The shaft carries a servo motor's rotor and drives a gear's input hub at 3,000 rpm, with 0.95 N m at peak and 41 N of thrust that reverses. Distances run forward from the rear bearing's rear face: a code disc hub with a 6 mm bore from -10 to 0 mm, the 8 x 22 x 7 bearing from 0, a pressed rotor sleeve with a 14 mm bore from 34 to 64 mm, a 10 x 26 x 8 bearing from 72 mm, a 10 mm lip seal from 83 to 88 mm, and the gear's hub, 6 mm bore, from 89 to 99 mm. An M3 screw and washer clamp each end hub, and two M3 set screws at right angles press on the shaft at 91 mm. Grease surrounds the front end. Build rate: 1,500 a year.

Five seats must run true to each other, so the shaft is turned from C45 with stock left on and ground between centres. The seal's land is hardened first, because the lip would wear a groove in soft steel.

The diameters step up from both ends to a 16 mm collar, which stops the sleeve when it is pressed on from the rear. The seal's land is 9.98 mm, so the front bearing slides over it to its 10.005 mm seat. A 25° cone leads the lip on.

Both 6 mm ends stop 0.5 mm short of their hubs, so that the end screws clamp the hubs and not the shaft. Two flats 2.7 mm from the axis take the set screws. A 5.4 mm round with the M3 hole through it would see about 34 MPa at 0.95 N m, so the thin end is strong enough.

The part in build123d (millimetres):

```python
"""Motor shaft. z = 0 is its rear end, 9.5 mm behind the rear bearing's rear face, and z runs forward.

The X_ stations are measured from the motor's rear face, 36.5 mm behind that bearing face.
"""

import math
from build123d import *

COVER_L = 38.5
BAND_L = 4.5
MOTOR_L = 80
X_BAND = COVER_L
X_MOTOR = X_BAND + BAND_L
X_JOINT = X_MOTOR + MOTOR_L
THREADS = {2.5: (0.45, 2.9, 4.5, 2), 3: (0.5, 3.4, 5.5, 2.5), 4: (0.7, 4.5, 7, 3), 5: (0.8, 5.5, 8.5, 4)}
DRILL_POINT = 140
PLAY = 0.02  # pilots and slip fits, off the shaft
BEARING_PRESS = 0.005  # about the middle of a k5 seat; the seal lands are PLAY under size, so that the bearings pass them
LEAD_IN = 0.4
SEAL_LEAD_ANGLE, SEAL_LEAD_D = 25, {10: 8.4, 25: 22.5}  # the cone that leads a lip onto its shaft, DIN 3760
CENTRE_D, CENTRE_ANGLE = 3.8, 60  # the shafts are ground between centres
SHEET_T, SHEETS = 0.5, 60
STACK_L = SHEETS * SHEET_T
X_STACK = 70.5
SLEEVE_BORE = 14
SLEEVE_PRESS = 0.025
FRONT_BEARING = (10, 26, 8)  # 6000
REAR_BEARING = (8, 22, 7)  # 608
MOTOR_SEAL = (10, 20, 5)
X_REAR_BEARING = 36.5
X_FRONT_BEARING = 108.5
SHAFT_END_D, SHAFT_BODY_D, SHAFT_COLLAR_D, SHAFT_COLLAR_L = 6, 12, 16, 2
SHAFT_EDGE = 0.3
SHAFT_FLAT, SHAFT_FLAT_L = 2.7, 4  # under the cam's set screws
END_GAP = 0.5  # the shaft ends short of what its end screws clamp
DISC_HUB_L = 10
X_DISC_HUB = X_REAR_BEARING - DISC_HUB_L
SPLINE_W = 6
CAM_HUB_L = 4
SPLINE_DEPTH = 12.5  # its seat, from the joint
X_SPLINE = X_JOINT + SPLINE_DEPTH
X_CAM = X_SPLINE - SPLINE_W - CAM_HUB_L
X_MOTOR_SHAFT = X_DISC_HUB + END_GAP
MOTOR_SHAFT_L = X_SPLINE - END_GAP - X_MOTOR_SHAFT
TAP_SHAFT = 5.5
DOWN = (Align.CENTER, Align.CENTER, Align.MAX)


def stepped(start, steps, bore=False, edge=LEAD_IN):
    """The (radius, z) outline of a shaft or bore from (diameter, end) steps, with a chamfer on each open corner."""
    points, sign = [], -1 if bore else 1
    for k, (d, end) in enumerate(steps):
        r, z = d / 2, steps[k - 1][1] if k else start
        before, after = (sign * (r - steps[n][0] / 2) if 0 <= n < len(steps) else math.inf for n in (k - 1, k + 1))
        first, last = min(edge, before), min(edge, after)
        points += [(r - sign * first, z), (r, z + first)] if first > 0 else [(r, z)]
        points += [(r, end - last), (r - sign * last, end)] if last > 0 else [(r, end)]
    return [p for k, p in enumerate(points) if not k or math.dist(p, points[k - 1]) > 1e-6]


def with_seal_lead(outline, size):
    """A shaft's outline with a cone in place of the chamfer at the front end of a seal's land."""
    k = max(k for k, (r, _) in enumerate(outline) if abs(2 * r - size) < 0.05)
    r, small, end = outline[k][0], SEAL_LEAD_D[size] / 2, outline[k + 1][1]
    return [*outline[:k], (r, end - (r - small) / math.tan(math.radians(SEAL_LEAD_ANGLE))), (small, end), *outline[k + 2:]]


def section(outside, inside=None):
    """Half of a round piece's section, between an outline and a bore or the axis."""
    back = inside[::-1] if inside else [(0, outside[-1][1]), (0, outside[0][1])]
    with BuildSketch(Plane.XZ) as half:
        with BuildLine():
            Polyline(*outside, *back, close=True)
        make_face()
    return half.sketch


def flat(points, plane=Plane.XY):
    with BuildSketch(plane) as outline:
        with BuildLine():
            Polyline(*points, close=True)
        make_face()
    return outline.sketch


def drill_depth(size, depth):
    return depth + 2 * THREADS[size][0]


def blind_thread(size, depth):
    """What a blind tapped hole takes away, down from z = 0."""
    core, deep = (size - THREADS[size][0]) / 2, drill_depth(size, depth)
    tip = deep + core / math.tan(math.radians(DRILL_POINT / 2))
    with BuildPart(mode=Mode.PRIVATE) as hole:
        revolve(flat([(0, 0), (size / 2, 0), (size / 2, -depth), (core, -depth), (core, -deep), (0, -tip)], Plane.XZ), Axis.Z)
    return hole.part


def centre_hole():
    with BuildPart(mode=Mode.PRIVATE) as hole:
        Cone(0, CENTRE_D / 2, CENTRE_D / 2 / math.tan(math.radians(CENTRE_ANGLE / 2)), align=DOWN)
    return hole.part


def from_below(points, z=0):
    return [Location((x, y, z), (180, 0, 0)) for x, y in points]


def along_motor_shaft(steps):
    return [(d, x - X_MOTOR_SHAFT) for d, x in steps]


MOTOR_SHAFT_STEPS = along_motor_shaft([
    (SHAFT_END_D - PLAY / 2, X_REAR_BEARING + END_GAP),
    (REAR_BEARING[0] + BEARING_PRESS, X_REAR_BEARING + REAR_BEARING[2]),
    (SHAFT_BODY_D, X_STACK),
    (SLEEVE_BORE + SLEEVE_PRESS, X_STACK + STACK_L),
    (SHAFT_COLLAR_D, X_STACK + STACK_L + SHAFT_COLLAR_L),
    (SHAFT_BODY_D + 1, X_FRONT_BEARING),
    (FRONT_BEARING[0] + BEARING_PRESS, X_FRONT_BEARING + FRONT_BEARING[2]),
    (MOTOR_SEAL[0] - PLAY, X_CAM),
    (SHAFT_END_D - PLAY / 2, X_SPLINE - END_GAP)])
MOTOR_SHAFT_OUTLINE = with_seal_lead(stepped(0, MOTOR_SHAFT_STEPS, edge=SHAFT_EDGE), MOTOR_SEAL[0])
SHAFT_FLAT_AT = X_CAM + CAM_HUB_L / 2 + 0.3 - X_MOTOR_SHAFT
SHAFT_FLAT_TURNS = (180, 270)

with BuildPart() as shaft:
    revolve(section(MOTOR_SHAFT_OUTLINE), Axis.Z)
    for turn in SHAFT_FLAT_TURNS:
        with Locations(Rot(0, 0, turn) * Pos(SHAFT_FLAT, 0, SHAFT_FLAT_AT)):
            Box(1, SHAFT_END_D, SHAFT_FLAT_L, align=(Align.MIN, Align.CENTER, Align.CENTER), mode=Mode.SUBTRACT)
    with Locations(*from_below([(0, 0)]), Pos(0, 0, MOTOR_SHAFT_L)):
        add(blind_thread(3, TAP_SHAFT), mode=Mode.SUBTRACT)
        add(centre_hole(), mode=Mode.SUBTRACT)

result = shaft.part
```
